Close the 350 ml water tank and the latch bay of a robot vacuum's ABS bin, for good. Millimetres from the floor under the robot's centre, X forward, Y left.

- Rim at Z 64.3; ribs above at 66.5. Outside radius 169.3, the bin's rear wall rises to 66.3.
- Tank: X -56.6 back to an arc of radius 168.4, Y 41.5 to 113.4, following the arc behind X -105.6. Behind X -137.4 it starts at Y 27.3. The bay continues to Y -25.3.
- Latch teeth rise at X -167.5 to -161.9, Y ±8.5.
- Dust lid: 2.5 trunnions along X at Y 48, Z 63.5, on 6 wide arms at X -126 and -66. The lid lies level with the cover, up to Y 40.5 and, behind X -136.5, up to Y -26.6.
- Hinge cap, welded in over the trunnions: X -119.4 to -72.6, Y 44.6 to 55.4, Z 62.1 to 66.3.
- Filler plug: 13 neck at (-84, 88), 3.2 tether at (-67, 88), pull tab to X -106.
- Two contact pads, 12 x 3.4 x 0.8, at X -152, Y 19 and 23; leads go down.
- Tube grommet, 7 wide, at (-158, 26).

Since it is never opened, the cover is welded, which saves a gasket and screws. It is moulded in ABS, as the bin is, so that the two melt together.

A 2 mm plate lies on the rim, with its top at Z 66.3, just under the ribs. Below it, a skirt 1.6 thick and 2.5 deep goes down inside the tank's walls. It places the cover, and melts along them in a shear joint round the tank. Its only gap makes room for the grommet, which the plate presses down on. A skirt 0.02 clear of the walls would drop in loose and not weld. So it is moulded to overlap them by 0.2 all round, and that 0.2 melts as the cover is pressed down. Only its lowest 0.5 is 0.1 clear of the walls, and leads it in. The welding nest backs the walls from outside and from the dust chamber, so that they can't bow away from the skirt. It can't reach the 29 long wall to the latch bay, since the cover shuts the bay too. That wall may bow and weld poorly, so the first welded tanks must be tested for leaks there; if they leak, a rib in the bay must stiffen it.

All that would stand up is sunk. The lid's trunnions lie in a trough with its floor at Z 62.1, and the cap welded into it keeps them there. The plug's head sits in a 1.5 mm recess, with a finger well 5.5 deep under its tab. The pads lie flush in an 0.8 mm pocket, with a hole for each lead. A cut-out at the rear lets the latch's teeth through.

The model, in FreeCAD:

```python
"""Tank cover. Welded over the tank and the latch bay."""

import math
import FreeCAD as App
import Part
from FreeCAD import Vector

DRAFT, TALL_DRAFT = 1, 0.6
RADIUS = 171
SKIRT = 11
BIN_WING = -103
BIN_NOSE = -54
BIN_LEFT = 116
BIN_SEAM = 64.3
BIN_TOP = 66.3
BIN_WALL, PARTITION_Y, LATCH_BAY_X, LATCH_BAY_Y, COVER_R, BIN_ROOM_R = 2, 39.5, -137.4, 25.3, 169.2, RADIUS - 3.2
WELD_DEEP = 2.5
WELD_T = 1.4
WELD_MELT, WELD_LEAD, WELD_PLAY = 0.2, 0.5, 0.1  # overlap with the walls, and the lead-in's depth and clearance
ROOM_CORNER = 1.8
HINGE_Y = PARTITION_Y + 8.5
HINGE_Z = 63.5
HINGE_D = 2.5
HINGE_X = (-126, -66)
HINGE_ARM = 6
HINGE_TROUGH, HINGE_FLOOR = (HINGE_Y - 3.5, HINGE_Y + 7.5), HINGE_Z - HINGE_D / 2 - 0.15
FILLER = (-84, 88)
FILLER_D = 13
FILLER_WELL = 26
TETHER = 17
TETHER_D = 3.2
CONTACT = (-152, 21)
TUBE_X = -158
GROMMET = 7
POLES = [(CONTACT[0], CONTACT[1] + y) for y in (2, -2)]


def slope(degrees):
    return math.tan(math.radians(degrees))


def rect(x0, x1, y0, y1, z):
    return Part.makePolygon([Vector(x0, y0, z), Vector(x1, y0, z), Vector(x1, y1, z), Vector(x0, y1, z), Vector(x0, y0, z)])


def block(x0, x1, y0, y1, a, b, draft=DRAFT):
    """A block from level a to level b; it narrows towards b by the draft."""
    d = abs(b - a) * slope(draft)
    return Part.makeLoft([rect(x0, x1, y0, y1, a), rect(x0 + d, x1 - d, y0 + d, y1 - d, b)], True, True)


def box(long, wide, at, a, b):
    return Part.makeBox(long, wide, b - a, Vector(at[0] - long / 2, at[1] - wide / 2, a))


def disc(d, at, a, b):
    return Part.makeCylinder(d / 2, b - a, Vector(at[0], at[1], a))


def bowl(d, at, top, bottom, draft):
    """A round that narrows downwards from diameter d at its top."""
    deep = top - bottom
    return Part.makeCone(d / 2 - deep * slope(draft), d / 2, deep, Vector(at[0], at[1], bottom))


BIN_EDGE = (BIN_SEAM - SKIRT) * slope(TALL_DRAFT)  # how far the walls have leaned in at their top


def tank_outline(z, inset=0):
    """The tank's room at the seam: it ends on the rear wall, in round corners."""
    step, r = BIN_EDGE + BIN_WALL, ROOM_CORNER
    nose, wing, left, wall, bay = BIN_NOSE - step, BIN_WING - step, BIN_LEFT - step, PARTITION_Y + BIN_WALL, LATCH_BAY_Y + BIN_WALL
    rear, wide = BIN_ROOM_R + BIN_EDGE, r + BIN_WALL
    # Centres of the two corners on the rear wall, and their directions from the origin
    wing_x, bay_y = wing - r, bay + r
    wing_y = math.sqrt((rear - r) ** 2 - wing_x ** 2)
    bay_x = -math.sqrt((rear - r) ** 2 - bay_y ** 2)
    wing_a = math.degrees(math.atan2(wing_y, wing_x))
    bay_a = math.degrees(math.atan2(bay_y, bay_x))
    # Centre, radius, start and end angle of each arc
    arcs = [
        (nose - r, wall + r, r - inset, -90, 0),
        (nose - r, left - r, r - inset, 0, 90),
        (wing + wide, left + wide, wide + inset, 270, 180),
        (wing_x, wing_y, r - inset, 0, wing_a),
        (0, 0, rear - inset, wing_a, bay_a),
        (bay_x, bay_y, r - inset, bay_a, 270),
        (LATCH_BAY_X - r, bay + r, r - inset, 270, 360),
        (LATCH_BAY_X + r, wall - r, r + inset, 180, 90),
    ]
    points = []
    for x, y, radius, start, end in arcs:
        angles = [math.radians(a) for a in (start, (start + end) / 2, end)]
        points.append([Vector(x + radius * math.cos(a), y + radius * math.sin(a), z) for a in angles])
    edges = []
    for arc, following in zip(points, points[1:] + points[:1]):
        edges.append(Part.Arc(*arc).toShape())
        if arc[2].distanceToPoint(following[0]) > 1e-6:
            edges.append(Part.LineSegment(arc[2], following[0]).toShape())
    return Part.Wire(edges)


def skirt(inset, deep):
    return Part.makeLoft([tank_outline(BIN_SEAM, inset), tank_outline(BIN_SEAM - deep, inset + deep * slope(TALL_DRAFT))], True, True)


def filler_seat(a, b, grow=0):
    """Round the plug, its tab and its tether."""
    x, y = FILLER
    x0, x1, r = x - FILLER_WELL, x + TETHER, 5.5 + grow
    slot = Part.Wire([
        Part.LineSegment(Vector(x0, y - r, a), Vector(x1, y - r, a)).toShape(),
        Part.Arc(Vector(x1, y - r, a), Vector(x1 + r, y, a), Vector(x1, y + r, a)).toShape(),
        Part.LineSegment(Vector(x1, y + r, a), Vector(x0, y + r, a)).toShape(),
        Part.Arc(Vector(x0, y + r, a), Vector(x0 - r, y, a), Vector(x0, y - r, a)).toShape(),
    ])
    seat = Part.Face(slot).extrude(Vector(0, 0, b - a))
    return seat.fuse(disc(FILLER_D + 8 + 2 * grow, FILLER, a, b)).removeSplitter()


def tank_cover_hollows():
    """All that is sunk into the cover's top: hinge trough, filler seat, finger well and the seat of the contact pads."""
    (back, front), well = HINGE_X, (FILLER[0] - FILLER_WELL, FILLER[1])
    hollows = [block(back, front, *HINGE_TROUGH, BIN_TOP, HINGE_FLOOR, TALL_DRAFT)]
    for x in (back, front - HINGE_ARM - 0.6):
        hollows.append(block(x, x + HINGE_ARM + 0.6, PARTITION_Y, HINGE_Y, BIN_TOP, BIN_SEAM - 0.1, TALL_DRAFT))
    hollows.append(filler_seat(BIN_TOP - 1.5, BIN_TOP))
    hollows.append(bowl(17, well, BIN_TOP, BIN_TOP - 5.5, 15))
    hollows.append(box(12.2, 7.6, CONTACT, BIN_TOP - 0.8, BIN_TOP))
    return hollows[0].multiFuse(hollows[1:]).removeSplitter()


nose, wing, left = BIN_NOSE - BIN_EDGE, BIN_WING - BIN_EDGE, BIN_LEFT - BIN_EDGE
bay, edge, (x, y) = LATCH_BAY_X + 0.6, PARTITION_Y + 1.45, FILLER

# The skirt places the cover and welds in shear all round the tank. It is drawn as moulded, with the overlap that melts and a lead-in below
rim = skirt(-WELD_MELT, WELD_DEEP - WELD_LEAD).fuse(skirt(WELD_PLAY, WELD_DEEP))
rim = rim.cut(Part.Face(tank_outline(BIN_SEAM - WELD_DEEP, WELD_T)).extrude(Vector(0, 0, WELD_DEEP)))
rim = rim.cut(box(GROMMET + 0.6, 8, (TUBE_X, LATCH_BAY_Y + 1), BIN_SEAM - WELD_DEEP, BIN_SEAM))

corners = [(nose, edge), (nose, left), (wing, left), (wing, 140), (-175, 140), (-175, -LATCH_BAY_Y - 1), (bay, -LATCH_BAY_Y - 1), (bay, edge)]
outline = Part.makePolygon([Vector(cx, cy, BIN_SEAM) for cx, cy in corners + corners[:1]])
plate = Part.Face(outline).extrude(Vector(0, 0, BIN_TOP - BIN_SEAM))
middle = Vector(nose, left, (BIN_SEAM + BIN_TOP) / 2)
plate = plate.makeFillet(1.5, [e for e in plate.Edges if e.CenterOfMass.distanceToPoint(middle) < 0.01])
plate = plate.common(disc(2 * COVER_R, (0, 0), BIN_SEAM, BIN_TOP))
plate = plate.cut(Part.makeBox(14, 20, BIN_TOP - BIN_SEAM, Vector(-175, -10, BIN_SEAM)))

cover = plate.multiFuse([
    rim,
    block(HINGE_X[0] - 1.8, HINGE_X[1] + 1.8, PARTITION_Y + BIN_WALL + 1, HINGE_TROUGH[1] + 1.8, BIN_SEAM, HINGE_FLOOR - 1.8),
    filler_seat(BIN_SEAM - 1.5, BIN_SEAM, 2),
    bowl(20, (x - FILLER_WELL, y), BIN_SEAM, BIN_TOP - 7.3, 15),
]).removeSplitter()
cover = cover.cut(tank_cover_hollows())
for d, place in ((FILLER_D, FILLER), (TETHER_D, (x + TETHER, y))):
    cover = cover.cut(disc(d, place, BIN_SEAM - 1.5, BIN_TOP - 1.5))
for pole in POLES:
    cover = cover.cut(disc(2.2, pole, BIN_SEAM, BIN_TOP - 0.8))

result = cover.removeSplitter()
Part.show(result)
```
